The shaft of a 3,000 rpm servo motor carries, in this order (Z rearward from the mounting face):
- pinion, 8.000 mm bore, Z -16.5 to -3.5
- rubber lip seal for 12 mm, Z -2.7 to 1.3
- front bearing, 12 x 28 x 8, Z 3 to 11, to be held both ways
- rotor core with end rings, 12.06 mm bore, Z 20 to 55.1, driven by a tongue 3 mm wide and 0.8 mm high between Z 22.5 and 52.6
- rear bearing, 8 x 22 x 7, Z 64.5 to 71.5, pushed forward with 60 N
- spacer, then resolver rotor, Z 78 to 82, 8 mm bore, same tongue
- M6 washer and nut, 8.6 mm together.

At peak the pinion passes 2.7 Nm and takes 470 N sideways at Z -10. Splash may reach the seal. 400 a year.

Splash at the seal calls for stainless steel, and the lip for a hard track. Steel 420 gives both. The shaft is turned with grinding stock, the seal track and front journal are induction-hardened, and the seats are ground between centres.

The diameters step down from a 15 mm collar, so each part slides freely to its own seat. The seal track is 11.98 mm, just under the bearing's bore, and the journal behind it 12.006 mm. The tail works the same way: 7.98 mm, then 8.006 mm.

The collar stops the front bearing at Z 11 and the core at Z 20. Ring grooves at Z 1.9 and 55.1 lock them from the other side. A 10 mm neck forms the rear bearing's shoulder.

The pinion seat is 8.025 mm for a press fit. Its shoulder is the weakest place: 470 N x 6.5 mm over 50 mm³ gives 61 MPa in bending, and 2.7 Nm over 100 mm³ adds 27 MPa of shear. Together they count as 77 MPa, low for this steel. Two 3 mm keyways, 0.9 mm deep, take the tongues.

CAD program (build123d, mm):

```python
"""Shaft."""

from math import radians, tan
from build123d import *

EDGE = 0.3
LEAD = 0.5
RAMP = 1.0  # length of the taper between the tail and the rear bearing's journal
M3 = 3
M3_DRILL = 2.5
SHEET = 0.35
SHEETS = 86
STACK = SHEET * SHEETS
STACK_Z = 22.5
STACK_END = STACK_Z + STACK
RING_T = 2.5
KEY_W = 3
KEY_DEPTH = 0.9
FRONT_BEARING, REAR_BEARING = (12, 28, 8, 17.1), (8, 22, 7, 12.5)
FRONT_BEARING_Z, REAR_BEARING_Z = 3, 64.5
FRONT_BEARING_END, REAR_BEARING_END = FRONT_BEARING_Z + FRONT_BEARING[2], REAR_BEARING_Z + REAR_BEARING[2]
K5 = 0.006
SHAFT_CLIP = (11.5, 1)
CLIP_PLAY = 0.1
PINION_BORE = 8
PINION_Z = -16.5
PINION_L = 13
PINION_FIT = 0.025  # bore and seat ground to IT6
RESOLVER_T = 4
RESOLVER_Z = 78
RESOLVER_END = RESOLVER_Z + RESOLVER_T
SHAFT_Z, SHAFT_END, TAIL_CENTRE_L = -14.5, 92, 2.2
PINION_SEAT_D, TRACK_D, COLLAR_D, CORE_SEAT_D, NECK_D, TAIL_SEAT_D = PINION_BORE + PINION_FIT, 11.98, 15, 12.02, 10, 7.98
COLLAR_END, CORE_SEAT_END, TAIL_SEAT_END = STACK_Z - RING_T, 57.5, RESOLVER_END - 0.6
NUT_THREAD, NUT_RELIEF_D, NUT_RELIEF_L = 6, 4.6, 1.5
CENTRE_SINK, CENTRE_CLEAR, CENTRE_CLEAR_L, CENTRE_THREAD_L, CENTRE_DRILL_L = 5.3, 3.2, 2.6, 9, 12


def half_section(outline):
    with BuildSketch(Plane.XZ) as section:
        with BuildLine():
            Polyline(*[(d / 2, z) for d, z in outline], close=True)
        make_face()
    return section.sketch


def band(inner, outer, z, width):
    """The half section of a plain ring or groove."""
    return half_section([(inner, z), (outer, z), (outer, z + width), (inner, z + width)])


PINION_END = PINION_Z + PINION_L
SHAFT_GROOVE_Z, CORE_GROOVE_Z = FRONT_BEARING_Z - SHAFT_CLIP[1] - CLIP_PLAY, STACK_END + RING_T
KEYWAYS = [(CORE_SEAT_D, STACK_Z, CORE_SEAT_END), (TAIL_SEAT_D, RESOLVER_Z, TAIL_SEAT_END)]  # seat, from, to


def shaft_front(stock=0):
    """The drive end up to the collar, with stock on the diameters that are ground."""
    seat, track, journal = PINION_SEAT_D + stock, TRACK_D + stock, FRONT_BEARING[0] + K5 + stock
    return [(seat - 2 * EDGE - stock, SHAFT_Z), (seat, SHAFT_Z + EDGE + stock / 2), (seat, PINION_END), (track - 2 * LEAD - stock, PINION_END), (track, PINION_END + LEAD + stock / 2),
            (track, SHAFT_GROOVE_Z), (journal, FRONT_BEARING_Z), (journal, FRONT_BEARING_END), (COLLAR_D - 2 * EDGE, FRONT_BEARING_END), (COLLAR_D, FRONT_BEARING_END + EDGE)]


def shaft_rear(stock=0):
    """The tail, from its end to the collar."""
    tail, journal, core = TAIL_SEAT_D + stock, REAR_BEARING[0] + K5 + stock, CORE_SEAT_D + stock
    return [(NUT_RELIEF_D, SHAFT_END), (NUT_THREAD, SHAFT_END - (NUT_THREAD - NUT_RELIEF_D) / 2), (NUT_THREAD, TAIL_SEAT_END), (tail - 2 * EDGE - stock, TAIL_SEAT_END),
            (tail, TAIL_SEAT_END - EDGE - stock / 2), (tail, REAR_BEARING_END + RAMP), (journal, REAR_BEARING_END), (journal, REAR_BEARING_Z), (NECK_D, REAR_BEARING_Z), (NECK_D, CORE_SEAT_END),
            (core - 2 * LEAD - stock, CORE_SEAT_END), (core, CORE_SEAT_END - LEAD - stock / 2), (core, COLLAR_END), (COLLAR_D - 2 * EDGE, COLLAR_END), (COLLAR_D, COLLAR_END - EDGE)]


tail_centre = [(2 * TAIL_CENTRE_L * tan(radians(30)), SHAFT_END), (0, SHAFT_END - TAIL_CENTRE_L)]
with BuildPart() as shaft:
    revolve(half_section([(0, SHAFT_Z), *shaft_front(), *shaft_rear()[::-1], *tail_centre]), Axis.Z)
    for z in (SHAFT_GROOVE_Z, CORE_GROOVE_Z):
        revolve(band(SHAFT_CLIP[0], COLLAR_D, z, SHAFT_CLIP[1] + CLIP_PLAY), Axis.Z, mode=Mode.SUBTRACT)
    revolve(band(NUT_RELIEF_D, COLLAR_D, TAIL_SEAT_END, NUT_RELIEF_L), Axis.Z, mode=Mode.SUBTRACT)
    with Locations(Plane.YX.offset(-SHAFT_Z)):
        CounterSinkHole(CENTRE_CLEAR / 2, CENTRE_SINK / 2, CENTRE_CLEAR_L, 60)
        CounterBoreHole(M3_DRILL / 2, M3 / 2, CENTRE_THREAD_L, CENTRE_DRILL_L)
    for seat, start, end in KEYWAYS:
        with BuildSketch(Plane.ZX.offset(seat / 2 - KEY_DEPTH)):
            SlotCenterPoint(((start + end) / 2, 0), (start, 0), KEY_W)
        extrude(amount=2 * KEY_DEPTH, mode=Mode.SUBTRACT)

result = shaft.part
```
